One adult carries a 17 kg robotic mower by its tail, and this part is what the hand takes; allow 370 N for a jerk. With x forward from the drive axle and z up from the lawn, the chassis offers four bosses for 4.2 mm screws, facing down at z 128, at (−125, ±48) and (−141, ±76), ahead of which its rear wall stands at x −112. A charging block lies below, up to z 97, within ±37 and back to x −158. The rear bumper's face is at x −176, reaches down to z 150 and must be able to move 10 mm forward before an obstacle touches anything else. It lives outdoors, and 20,000 are needed a year.

The grip's rear face is at x −163. That leaves 13 mm to the bumper's face, more than its 10 mm of travel, so the bumper meets any obstacle taller than 150 mm first.

PP-GF30 is moulded as a bow with two feet that reach the four bosses. The grip is a channel 18 wide and 16 high, open below, with a 4 mm top, 3 mm sides and four cross ribs, so the walls stay even and cool without sinks. Between the outer screws, 370 N spread over a hand's width gives about 10 N m. That is roughly 30 N/mm² at the open edges, which are in compression. On the slopes at each end of the grip the channel is only 12.5 high, but there the moment has fallen to 5 N m, which gives about 25 N/mm².

The upper edges are rounded by 2.5. The fingers do meet the two lower edges, which would cut into them if left sharp, so these are rounded by 1. Between the feet the fingers have 33 mm to the chassis wall, but above the charging block a grip level with the feet would leave them only 15 mm. That is too little even for a bare finger, which is up to about 20 mm thick. So between the outer screws the grip rises by 12 mm, to z 124 at its lower edges and z 140 on top. That gives the fingers 27 mm and keeps the grip 10 mm under the bumper. Four fingers side by side take about 80 mm, and they must fit between the feet, as between each foot and the grip there are just 11 mm. So the feet end at y ±42, which leaves 84 mm, where ±36 would leave only 72. They have no wall across that end, as the screw heads reach to y ±44.

The part in build123d (millimetres):

```python
"""Handle."""

import math
from build123d import *

WALL = 4
DRAFT = 1
PANEL_COVE = 1.5
HANDLE_SCREWS, HANDLE_Z, GRIP_X = [(-125, 48), (-141, 76)], 128, (-163, -145)  # the grip lies further ahead of the rear bumper's face than the bumper can move
GRIP_RISE = 12  # the grip stands that much higher than the feet, so that fingers fit between it and the charging block
CUT = Mode.SUBTRACT


def both(spots):
    """Each place and its mirror image on the right."""
    return [(x, side * y, *rest) for x, y, *rest in spots for side in (1, -1)]


def outline(corners, grow=0):
    """A face from its corners (x, y, radius), clockwise, grown all round."""
    points, edges = [Vector(x, y) for x, y, _ in corners], []
    for a, b, c, (*_, radius) in zip([points[-1], *points], points, [*points[1:], points[0]], corners):
        u, v = (b - a).normalized(), (c - b).normalized()
        m, n, turn = Vector(-u.Y, u.X), Vector(-v.Y, v.X), math.atan2(-u.cross(v).Z, u.dot(v))
        b += (m + n) * (grow / (1 + m.dot(n)))
        radius = radius and max(radius + math.copysign(1, turn) * grow, 1)
        back = radius * math.tan(abs(turn) / 2)
        edges.append([b - u * back, b + (v - u).normalized() * (math.hypot(radius, back) - radius), b + v * back] if radius else [b])
    lines = [Edge.make_line(p[-1], q[0]) for p, q in zip(edges, [*edges[1:], edges[0]])]
    return Face(Wire([*lines, *(Edge.make_three_point_arc(*e) for e in edges if len(e) == 3)]))


def plan(half, grow=0):
    """The same from the corners of its left half, tail first."""
    return outline([*half, *((x, -y, r) for x, y, r in half[::-1] if y)], grow)


def oblong(length, width, radius, x=0, grow=0):
    return plan([(x - length / 2, width / 2, radius), (x + length / 2, width / 2, radius)], grow)


def prism(face, z0, z1, draft=DRAFT):
    """The face at z0, drawn up or down to z1; it narrows on the way by the draft."""
    solid = Solid.extrude(face, (0, 0, abs(z1 - z0)))
    if draft:
        solid = solid.draft([side for side in solid.faces() if abs(side.normal_at().Z) < 0.5], Plane.XY, draft)
    return Pos(0, 0, z0) * (solid if z1 > z0 else solid.mirror(Plane.XY))


def turned(*points):
    """A solid about z from its half section (radius, z)."""
    return Solid.revolve(Face(Wire.make_polygon([(r, 0, z) for r, z in points])), 360, Axis.Z)


def pin(d, z0, z1, draft=0):
    """Diameter d at z1; it grows toward z0 by the draft."""
    return turned((0, z0), (d / 2 + abs(z1 - z0) * math.tan(math.radians(draft)), z0), (d / 2, z1), (0, z1))


def rib(a, b, z0, z1, thick=2.4):
    """A drafted rib from a to b, rooted at z0."""
    a, b = Vector(*a), Vector(*b)
    return Pos((a + b) / 2) * Rot(0, 0, math.degrees(math.atan2((b - a).Y, (b - a).X))) * prism(oblong((b - a).length, thick, 0), z0, z1, 0.6)


def sharp_edges(part, where=lambda p: True, way=1):
    """The edges at which two faces meet in a sharp outside corner; where picks them by their middle."""
    sides, sharp = {}, []
    for face in part.faces():
        for edge in face.edges():
            sides.setdefault(edge, []).append((face, edge))
    for (face, edge), (other, _) in (pair for pair in sides.values() if len(pair) == 2):
        if where(p := edge @ 0.5):
            m, n = face.normal_at(p), other.normal_at(p)
            sharp += [edge] * (m.get_angle(n) > 45 and way * m.cross(n).dot(edge % 0.5) > 0)
    return sharp


def inside_corners(part, where=lambda p: True):
    return sharp_edges(part, where, -1)


x, (back, front) = HANDLE_SCREWS[0][0], GRIP_X


def hump(y, z, radius, grow=0):
    """All that lies under a hump in the grip: it is level at z as far as y to each side, and slopes down beyond."""
    line = [(-y - 16, z - 32, 0), (-y, z, radius), (y, z, radius), (y + 16, z - 32, 0)]
    return Location(Plane.YZ) * prism(outline(line, grow), back - 1, front + 4, 0)


def hull(foot, wall=0, roof=0):
    """The bow's outside, with feet that end at y = foot, or the room so far inside its walls and its top."""
    side = [(x + 9, 88, 6), (x + 9, foot, 6), (x - 9, foot, 6), (x - 9, 66, 3.5), (front, 66, 6)]
    bow = [*side, *((u, -v, r) for u, v, r in side[::-1]), (back, -88, 20), (back, 88, 20)]
    body = prism(outline(bow, -wall), HANDLE_Z - 16, HANDLE_Z + GRIP_RISE + 2)
    body -= prism(oblong(80, 200, 0, x - 20), HANDLE_Z - roof, HANDLE_Z + 30, 0) - hump(50, HANDLE_Z + GRIP_RISE, 8, -roof)
    return body.solid().fillet(WALL + roof, inside_corners(body))


with BuildPart() as handle:
    add(hull(42))
    fillet(sharp_edges(handle.part, lambda p: p.Z > HANDLE_Z - 1), 2.5)
    add([hull(30, 3, WALL), hump(44, HANDLE_Z + GRIP_RISE - 16, 3)], mode=CUT)  # the room runs out through the ends of the feet, clear of the screw heads
    add([rib((back + 2, y), (front - 2, y), HANDLE_Z + GRIP_RISE - 3, HANDLE_Z + GRIP_RISE - 12) for y in (-39, -13, 13, 39)])
    fillet(inside_corners(handle.part), PANEL_COVE)
    fillet(sharp_edges(handle.part, lambda p: abs(p.Y) < 1 and p.Z < HANDLE_Z), 1)  # the lower edges, which lie on the fingers
    with Locations(*both(HANDLE_SCREWS)):
        add(pin(4.8, HANDLE_Z - WALL, HANDLE_Z), mode=CUT)

result = handle.part
```
